Two of these carry a loaded tray while it is drawn out of a shaker: 1,600 a year.

Datum: the table's centre, y toward the rear, heights from the table's top.
- Below the table a lifter raises this part by 6.2 mm through two plastic sleeves, 12 mm across, at y = -145 and 130. The sleeves are hollow for M5 and the lifter beneath is tapped M5. Lowered, the part lies on the table.
- Cones at y = -205 hold the front of the seated tray, with its underside at 6.08 mm. This part must not lift it off them, but carries the tray's rear.
- A cone's foot ends at y = -193; a slot in the table begins at y = 228.
- The tray slides forward off the front end and comes back onto it, its edge perhaps a little low.

Tray and ware weigh 19.5 kg, half on each side. As the tray leaves, that half, about 96 N, rests on the front end. The tray is anodised aluminium; it must slide easily without grease, among spills and ethanol.

It is a straight bar, so it is sawn from 25 x 8 mm aluminium flat, milled on both faces to 5.9 mm, within 0.05 mm, and drilled. A light grey paint filled with PTFE, at most 0.03 mm on each face, lets the tray slide without grease.

The 6 mm thickness, paint included, comes from the seated tray: 0.08 mm stays free near the cones, while the rear rests on the strip. Flat sold as 6 mm can be 0.2 mm thicker and would lift the tray off the cones, hence the milling.

The top runs from about y = -176 to 205, between cone and slot. The front end is sawn to a slope that rises 6 mm over 8.6 mm, so a returning tray edge climbs on instead of hitting a step.

Two M5 screws pass through the sleeves into the lifter. Their countersinks are 0.5 mm deeper than the heads need, so no head touches the tray.

The front end overhangs its screw by 31 mm. With 96 N at the tip that is 3,000 N mm; beside the countersink, 12.8 mm of width remains, which gives about 40 MPa, low for 6063-T6.

CAD program (build123d, mm):

```python
"""Glide strip. x = 0 is its own middle, 285 mm to one side of the table's centre; y and z are the brief's."""

from math import radians, tan
from build123d import *

CLEAR = {3: 3.4, 4: 4.5, 5: 5.5, 6: 6.6}  # clearance holes
SUNK = 2.24  # ISO 10642 head over thread diameter
STRIP_W = 25
STRIP_T = 6
STRIP_Y = (-180, 205)
STRIP_RAMP = 55
SLEEVES_Y = (-145, 130)
X, Y, Z = Vector(1, 0, 0), Vector(0, 1, 0), Vector(0, 0, 1)


def raise_sketch(sketch, axis, span, mode):
    plane = Plane.YZ if axis == X else Plane.XZ if axis == Y else Plane.XY
    extrude(Pos(axis * span[0]) * (plane * sketch), span[1] - span[0], dir=axis, mode=mode)


def outline(corners):
    """A polygon; a third number rounds that corner."""
    with BuildSketch() as drawn:
        Polygon(*[c[:2] for c in corners], align=None)
        for u, v, radius in (c for c in corners if len(c) == 3):
            fillet(drawn.vertices().sort_by_distance((u, v, 0))[0], radius)
    return drawn.sketch


def prism(axis, corners, span, mode=Mode.ADD):
    raise_sketch(outline(corners), axis, span, mode)


def sunk_holes(places, top, thread, depth, deeper=0, way=Z):
    with Locations(*[at((x, y, top), way) for x, y in places]):
        CounterSinkHole(CLEAR[thread] / 2, SUNK * thread / 2 + deeper, depth, 90)


def about(middle, size):
    return middle - size / 2, middle + size / 2


def at(point, way=Z):
    """The place of a piece whose own z points that way."""
    return Plane(point, x_dir=Y if abs(way.X) > 0.9 else X, z_dir=way).location


with BuildPart() as p:
    (front, rear), ramp = STRIP_Y, STRIP_T / 2 * tan(radians(STRIP_RAMP))  # leads the tray back on
    prism(X, [(front - ramp, 0), (rear, 0), (rear, STRIP_T), (front + ramp, STRIP_T)], about(0, STRIP_W))
    sunk_holes([(0, y) for y in SLEEVES_Y], STRIP_T, 5, STRIP_T, 0.5)

result = p.part
```
